Two half-rollers of a pool robot turn independently on one fixed axle and meet at the machine's middle. This part closes the inner end of a half-roller and carries it on its bush.

Datum: the tube's end face; the machine's middle is 5.2 mm outside it.
- Tube bore at the end 48.8 mm, with four keys 4.4 wide and 1.6 mm high. Two opposite windows, 7.9 × 3.8 mm at the bore, are centred 9.7 mm inside, at 45° to the keys.
- The bush is 14 mm in diameter with a seat 8 mm long. A barb catches behind the seat, and a 1.5 mm collar lies outside, which takes the end thrust. The part itself must not touch the neighbouring half.
- A foam sleeve on the tube, bore 52.6 mm, starts 10.8 mm inside and must not creep off the end. Its outside is 90 mm and has to reach the floor first.
- Load 22 N across the axle; sand and water.
- Fitted without tools.
- Yearly need: 80,000.

Only 5.2 mm lies between tube and middle. A disc 3 mm thick plus the bush's 1.5 mm collar leaves 0.7 mm. If the two halves drift together, the collars meet and the discs stay apart.

The disc is 65 mm across. That is wider than the foam's bore, so the sleeve can't walk off, and well inside the foam's 90 mm, so the disc stays off the floor.

The bush sits in a boss exactly 8 mm long, and its barb catches the boss's end. Six ribs, 1.8 mm thick, hold the boss straight; 22 N hardly loads them.

A spigot 48.4 mm across enters the tube, with slots of 4.9 mm for the keys. Two clips with 0.8 mm barbs snap into the windows, so no tool or screw is needed.

Acetal has the spring for the clips and hardly swells in water. The barbs are formed through openings in the disc, which saves slides in the mould.

The part in CadQuery (millimetres):

```python
"""Hub. z runs along the axle into the tube; z = 0 is the machine's middle, and the tube's end face lies at z = 5.2."""

import math
import cadquery as cq

DRAFT = 0.6  # degrees
TUBE_D = 57
TUBE_X = (5.2, 152)
HUB_D = 65
HUB_X = 2.2
HUB_SEAT = 48.8
SEAT_L = 8
SEAT_PLAY = 0.4
KEYS = 4
CLIP_W, CLIP_BARB, CLIP_TIP = 7, 0.8, 3
BUSH_D = 14
BUSH_L = 8


def tan(degrees):
    return math.tan(math.radians(degrees))


def bar(x0, x1, w, a, b, draft):
    """A bar along x, w wide at level a, which narrows by the draft toward level b."""
    less = abs(b - a) * tan(draft)
    return (
        cq.Workplane("YZ", origin=(x0, 0, 0))
        .polyline([(-w / 2, a), (w / 2, a), (w / 2 - less, b), (less - w / 2, b)])
        .close()
        .extrude(x1 - x0)
    )


def turned(points):
    """The (r, z) profile revolved about z."""
    return cq.Workplane("XZ").polyline(points).close().revolve(360, (0, 0, 0), (0, 1, 0))


def turn(shape, angle):
    return shape.rotate((0, 0, 0), (0, 0, 1), angle)


def on_clips(profile, a, b, width, draft):
    """The profile, revolved over the width of each of a spigot's two clips."""
    return turned(profile).intersect(turn(bar(-2 * TUBE_D, 2 * TUBE_D, width, a, b, draft), 90))


r = (HUB_SEAT - SEAT_PLAY) / 2
a = TUBE_X[0]
b = a + SEAT_L
root, tip = a - 0.5, b + CLIP_TIP

# A sleeve that goes into the roller tube, with slots for the keys and two barbed clips.
sleeve = turned([(r - 2.4, a), (r + 0.05, a), (r - 0.05, b - 0.6), (r - 0.6, b), (r - 2.2, b)])
for k in range(KEYS // 2):
    sleeve = sleeve.cut(turn(bar(-TUBE_D, TUBE_D, 4.9, b, a, DRAFT), 45 + 360 * k / KEYS))
sleeve = sleeve.cut(turn(bar(-TUBE_D, TUBE_D, CLIP_W + 4, b, a, 1), 90))

clips = on_clips(
    [
        (r - 2.1, root),
        (r - 0.15, root),
        (r, b),
        (r + CLIP_BARB, b),
        (r + CLIP_BARB, b + 0.6),
        (r - 0.4, tip),
        (r - 1.5, tip),
    ],
    root, tip, CLIP_W, DRAFT,
)

# The openings in the web, through which the mould forms the barbs.
depth = b - HUB_X
lean, taper = depth * tan(3), 0.15 * depth / (SEAT_L + 0.5)
clip_ways = on_clips(
    [(r, b), (r + CLIP_BARB + 0.05, b), (r + CLIP_BARB + 0.05 + lean, HUB_X), (r - taper, HUB_X)],
    HUB_X, b, CLIP_W + 2 * lean, 3,
)

hub = (
    cq.Workplane("XY", origin=(0, 0, HUB_X))
    .circle(HUB_D / 2)
    .extrude(TUBE_X[0] - HUB_X)
    .edges("%CIRCLE")
    .fillet(1.2)
    .union(sleeve)
    .union(clips)
    .cut(clip_ways)
)

# The bush's boss and its radial ribs.
low, high = HUB_X + 1, HUB_X + BUSH_L
boss_r = (BUSH_D + 5) / 2
hub = hub.union(turned([(0, low), (boss_r, low), (boss_r - (high - low) * tan(1), high), (0, high)]))
fin = bar(7, HUB_SEAT / 2 - 1.5, 1.8, low, high, DRAFT)
for k in range(6):
    hub = hub.union(turn(fin, 60 * k))

# The bore, with a lead-in.
bore = turned(
    [
        (0, HUB_X),
        ((BUSH_D + 1) / 2, HUB_X),
        (BUSH_D / 2, HUB_X + 0.5 / tan(30)),
        (BUSH_D / 2, 20),
        (0, 20),
    ]
)
result = hub.cut(bore)
```
